Design a lid for the head of a UV lamp tower. It keeps cleaning fluid and fingers off the mains terminals there. We make 20 towers a year and have no budget for press tools.

Heights are from the underside of the tower's head plate, a flat disc 335 mm across and 3 mm thick. It is aluminium, and earthed. Four M4 threaded pillars, 20 mm high from that datum, stand 60 mm from the axis at 0, 90, 180 and 270 degrees. Lamp cords between them rise to 19.8 mm. The plate's edge must be covered over its full thickness, but nothing may hang lower, where it would shade the lamps.

This is the highest part of a machine that tips easily. A van strap may pull on its edge with 100 N, sideways.

A round lid with a rim, twenty a year and no press tools: that is a job for spinning over a plain former. Aluminium 5052 spins well and is light, and 1.5 mm is enough because the pillars carry it. The strap's 100 N is only 25 N for each of the four M4 screws if it pulls in line with the axis. Along the edge it also twists the lid, which adds 100 x 170 / (4 x 60) = 71 N, so the worst screw takes 96 N. That is 11 N/mm2 in an M4, still very little.

The pillars set the inside depth at 20 mm, which clears the cords by 0.2 mm. With the sheet's own 1.5 mm the lid is 21.5 mm high, and its rim ends exactly level with the plate's underside: the edge is covered and no light is lost.

It is 340 mm across outside and 337 inside, so 1 mm is free round the plate for paint and for spinning that isn't quite round. The inner corner has a 3 mm radius. Four 4.5 mm holes are drilled in a jig afterwards, to match the pillars.

The lid is metal over mains terminals, so it must be earthed, and paint all over would insulate it. Before painting, mask a circle of 8 mm round each hole on both faces, so that screws and pillars bond the lid to the head plate. Check that bond with a meter before the tower is switched on.

The part in OpenSCAD (millimetres):

```openscad
// Top cover.

$fn = 96;

AXES = [0, 90, 180, 270];
CLEAR_4 = 4.5;
DISC_D = 340;
COVER_T = 1.5;
COVER_H = 20;
COVER_R = 3;
COVER_SCREW_R = 60;

DISC_FN = 240;  // facets around the disc
BEND_FN = 48;   // facets around a bend
eps = 0.01;

module rounded_rectangle(width, height, r) {
    offset(r = r, $fn = BEND_FN)
        square([width - 2 * r, height - 2 * r], center = true);
}

// The section of a bent U, outside sizes, its underside on the x axis.
module channel(width, height, t, r) {
    intersection() {
        translate([0, height])
            difference() {
                rounded_rectangle(width, 2 * height, r + t);
                rounded_rectangle(width - 2 * t, 2 * (height - t), r);
            }
        translate([-width / 2, 0])
            square([width, height]);
    }
}

// A spun dish: its outer face lies on z = 0 and its rim hangs down.
module dish(d, t, height, r) {
    rotate_extrude($fn = DISC_FN)
        intersection() {
            rotate(180)
                channel(d, height, t, r);
            translate([0, -height])
                square([d, height]);
        }
}

difference() {
    dish(DISC_D, COVER_T, COVER_H + COVER_T, COVER_R);
    for (a = AXES)
        rotate(a)
            translate([COVER_SCREW_R, 0, -COVER_T - eps])
                cylinder(d = CLEAR_4, h = COVER_T + 2 * eps);
}
```
